A slide's guide block runs under a fixed cover, yet has to carry a flat load plate above it. The saddle links the two. 1,000 a year.

Heights from the base, x from the centre, lengths from the block's middle:
- Block: 43 mm wide, 54 long, top at 33, with a central ridge 16 wide to 35.5. M5 threads on a 30 mm square, 7 deep.
- Cover: 62 wide, top 45, underside 42.5, edges (x 26 to 31) down to 40.5. It sags 0.3 mm.
- Channel: outside at x 29.5, top 23.
- Load plate: M5 on 74 across x 30 along; two 5 mm dowels 74 apart.
- Sensor flag, left side: foot at height 26, x 37, 14.5 wide, two M3 8 mm apart. Sensors reach height 22.
- 20 kg, pushed along the slide with 460 N at height 98.
- At most 90 wide and 55 high.

The part has to go round the cover, so its section is a low bridge with two upright wings. That section runs its whole length, so I extrude it in 6061, saw it to 54 mm, and mill only seat, ends and wings. Milling it from solid would turn most of the bar into chips.

The bridge's top lies at 40.5 mm, 2 mm below the cover, and steps down under the cover's edges. The wings stand 1 mm beside the cover and rise to 48 mm, so the load plate clears it by 3 mm. They are 11 mm thick, which leaves at least 2.5 mm of wall beside the M5 threads.

A 2 mm deep register fits over the block, and a groove clears its ridge. At the seat the push makes 460 x 65 mm = 30 N m. Two screws, 42 mm from the tilting edge, take about 355 N each. A notch under each wing holds the flag, so the piece has no left or right.

CAD program (FreeCAD, mm):

```python
"""Saddle."""

import math

import FreeCAD as App
import Part
from FreeCAD import Vector

PITCH = {2.5: 0.45, 3: 0.5, 4: 0.7, 5: 0.8}  # ISO coarse threads
CLEAR = {2.5: 2.9, 3: 3.4, 5: 5.5}  # clearance holes
RUN_OUT = 2  # pitches drilled below a thread
DRILL_POINT = 118
BREAK = 0.3  # edges of faces and holes


def both(*points):
    """Each point (x, ...) and its mirror image in x."""
    return [(side * x, *rest) for x, *rest in points for side in (1, -1)]


M5_SINK_D = 9.5
HEAD_Z1 = 42.5
COVER_T = 2.5
LIP_H = 4.5
COVER_TOP = HEAD_Z1 + COVER_T
BLOCK_L = 54
BLOCK_W = 43
BLOCK_Z1 = 33
FLANK_X = BLOCK_W / 2
RIDGE_W = 16
RIDGE_Z = 35.5
SADDLE_SCREWS = both((15, -15), (15, 15))
SADDLE_W, WING_X, WING_Z0, WING_Z1 = 86, 32, 23.5, 48
SKIRT_X, BRIDGE_X, COVER_GAP, REGISTER, REGISTER_PLAY = 31, 25, 2, 2, 0.05  # the bridge under the cover
BRIDGE_CHAMFER, RIDGE_PLAY = 1, 0.3
BRIDGE_Z = HEAD_Z1 - COVER_GAP
SADDLE_SINK = 5.2  # M5 counterbores under the cover
LOAD_X, LOAD_THREAD, LOAD_DOWEL_D, LOAD_DOWEL_DEPTH = 37, 10, 5, 8  # M5, and dowel holes H7
LOAD_SCREWS = both((LOAD_X, -15), (LOAD_X, 15))
FLAG_NOTCH_W, FLAG_NOTCH_Z = 15, 26
FLAG_SCREWS_Y, FLAG_THREAD = (-4, 4), 6  # M3


def section(y, outline):
    """The face across the slide at y, from an outline in x and z."""
    points = [Vector(x, y, z) for x, z in outline]
    return Part.Face(Part.makePolygon(points + points[:1]))


def mirrored(half):
    """A closed outline from its right half."""
    return [*half, *[(-x, z) for x, z in reversed(half)]]


def turned(profile):
    """A solid of revolution from (radius, place along the axis)."""
    return section(0, profile).revolve(Vector(0, 0, 0), Vector(0, 0, 1), 360)


def point_of(d):
    return d / 2 / math.tan(math.radians(DRILL_POINT / 2))


def reamed(d, depth):
    """A dowel's blind hole below z = 0, with its mouth broken."""
    return turned([(0, 0), (0, -depth - point_of(d)), (d / 2, -depth), (d / 2, -BREAK), (d / 2 + BREAK, 0)])


def tapped(d, thread):
    """What spot drill, drill and tap take away below z = 0."""
    core, depth = d - PITCH[d], thread + RUN_OUT * PITCH[d]
    return turned([(0, 0), (0, -depth - point_of(core)), (core / 2, -depth), (core / 2, -thread), (d / 2, -thread), (d / 2, -BREAK), (d / 2 + BREAK, 0)])


def saddle_outline():
    """The saddle's section."""
    seat, under, relief = FLANK_X + REGISTER_PLAY, BLOCK_Z1 - REGISTER, COVER_TOP - LIP_H - COVER_GAP
    groove = RIDGE_W / 2 + RIDGE_PLAY
    return mirrored([(groove, RIDGE_Z + RIDGE_PLAY), (groove, BLOCK_Z1), (seat, BLOCK_Z1), (seat, under), (SKIRT_X, under), (SKIRT_X, WING_Z0),
                     (SADDLE_W / 2, WING_Z0), (SADDLE_W / 2, WING_Z1), (WING_X, WING_Z1), (WING_X, relief), (BRIDGE_X, relief), (BRIDGE_X, BRIDGE_Z)])


saddle = section(-BLOCK_L / 2, saddle_outline()).extrude(Vector(0, BLOCK_L, 0))

wing_tops = [e for e in saddle.Edges if abs(e.CenterOfMass.z - WING_Z1) < 0.01]
saddle = saddle.makeChamfer(BREAK, wing_tops)

bridge_ends = [e for e in saddle.Edges
               if abs(e.CenterOfMass.z - BRIDGE_Z) < 0.1 and abs(abs(e.CenterOfMass.y) - BLOCK_L / 2) < 0.01]
saddle = saddle.makeChamfer(BRIDGE_CHAMFER, bridge_ends)

notch = Part.makeBox(SADDLE_W, FLAG_NOTCH_W, FLAG_NOTCH_Z - WING_Z0,
                     Vector(-SADDLE_W / 2, -FLAG_NOTCH_W / 2, WING_Z0))
saddle = saddle.cut(notch)

holes = []
for x, y in SADDLE_SCREWS:
    top = Vector(x, y, BRIDGE_Z)
    holes.append(Part.makeCylinder(CLEAR[5] / 2, BRIDGE_Z - WING_Z0, top, Vector(0, 0, -1)))
    holes.append(Part.makeCylinder(M5_SINK_D / 2, SADDLE_SINK, top, Vector(0, 0, -1)))
for x, y in LOAD_SCREWS:
    holes.append(tapped(5, LOAD_THREAD).translated(Vector(x, y, WING_Z1)))
for x, y in both((LOAD_X, 0)):
    holes.append(reamed(LOAD_DOWEL_D, LOAD_DOWEL_DEPTH).translated(Vector(x, y, WING_Z1)))
for x, y in both(*[(LOAD_X, y) for y in FLAG_SCREWS_Y]):
    upward = tapped(3, FLAG_THREAD).rotated(Vector(0, 0, 0), Vector(1, 0, 0), 180)
    holes.append(upward.translated(Vector(x, y, FLAG_NOTCH_Z)))
for hole in holes:
    saddle = saddle.cut(hole)

result = saddle.removeSplitter()
Part.show(result)
```
